- Passes a gloved finger's push through an instrument's front panel to a small switch. Six per instrument, 9,000 a year.
- Datum: the panel's outer face at the key.
- Panel: 3 mm thick, with an oval hole 12.8 × 11.2 mm at its inner face. Holes are 16 mm apart.
- Switch: its round plunger is 3.5 mm across and ends 5.4 mm behind the datum. The switch's case starts 8.9 mm behind it.
- Action: 2.5 N over 0.3 mm. The switch returns the key.
- The key goes on to the plunger before the board is fitted behind the panel. It must not come out through the hole if someone picks at it.
- Wiped with 70% ethanol.

Since the switch supplies click and return, the key only has to fill the hole, grip the plunger and stay captive. It is one ABS moulding from a two-plate tool.

- **Cap:** an oval of 11.8 × 10.2 mm, which leaves at least 0.5 mm all round so that it does not bind. It stands 1.2 mm proud, so 0.9 mm is left when pressed and a glove can still feel it. The sides taper by about 1° for release.
- **Flange:** 13.8 × 12.2 mm, 0.5 mm larger than the hole on every side, so the key cannot be pulled out. It lies 1.3 mm behind the panel and does not touch it in use.
- **Socket:** a 3.4 mm bore on the 3.5 mm plunger, 2.5 mm deep. A 0.7 mm slit lets it spring open. It ends 1 mm above the switch's case, more than the travel.
- **Walls:** the cap is hollow, with 1.2 mm sides and a 1.4 mm top.

The model, in CadQuery:

```python
"""Small key. An oval cap; its flange lies behind the panel and its socket on the switch's plunger.

z points out of the panel. z = 0 lies 0.6 mm in front of the panel's outer face at the key (the last value in SMALL_KEY).
"""

import math

import cadquery as cq

WALL = 3
KEY_LIFT = 1.3
SMALL_KEY = (11.8, 10.2, 0.6)
PCB_DEPTH = 13
PLUNGER_D = 3.5
PLUNGER_H = 7


def oval_loft(w, h, z0, z1):
    """An oval body from z0 to z1, 0.2 smaller across at z1."""
    return (
        cq.Workplane("XY", origin=(0, 0, z0))
        .ellipse(w / 2, h / 2)
        .workplane(offset=z1 - z0)
        .ellipse((w - 0.2) / 2, (h - 0.2) / 2)
        .loft()
    )


w, h, fall = SMALL_KEY
crown, flange, seat = 1.2 - fall, -fall - WALL - KEY_LIFT, PLUNGER_H - PCB_DEPTH

cap = oval_loft(w, h, flange, crown).faces(">Z").edges().fillet(0.9)
rim = cq.Workplane("XY", origin=(0, 0, flange)).ellipse((w + 2) / 2, (h + 2) / 2).extrude(-1)
cavity = oval_loft(w - 2.4, h - 2.4, flange - 1, crown - 1.4)

grip = (PLUNGER_D - 0.1) / 2
socket = (
    cq.Workplane("XZ")
    .polyline([
        (grip, seat - 2.5), (2.6, seat - 2.5), (2.7, crown - 1),
        (1.2, crown - 1), (1.25, seat), (grip, seat),
    ])
    .close()
    .revolve(360, (0, 0, 0), (0, 1, 0))
)

# slit, so that the socket springs
bottom = 0.7 / 2
top = bottom - 2.5 * math.tan(math.radians(1))
slit = (
    cq.Workplane("XZ")
    .polyline([(-bottom, seat - 2.5), (bottom, seat - 2.5), (top, seat), (-top, seat)])
    .close()
    .extrude(3, both=True)
)

result = cap.union(rim).cut(cavity).union(socket).cut(slit)
```
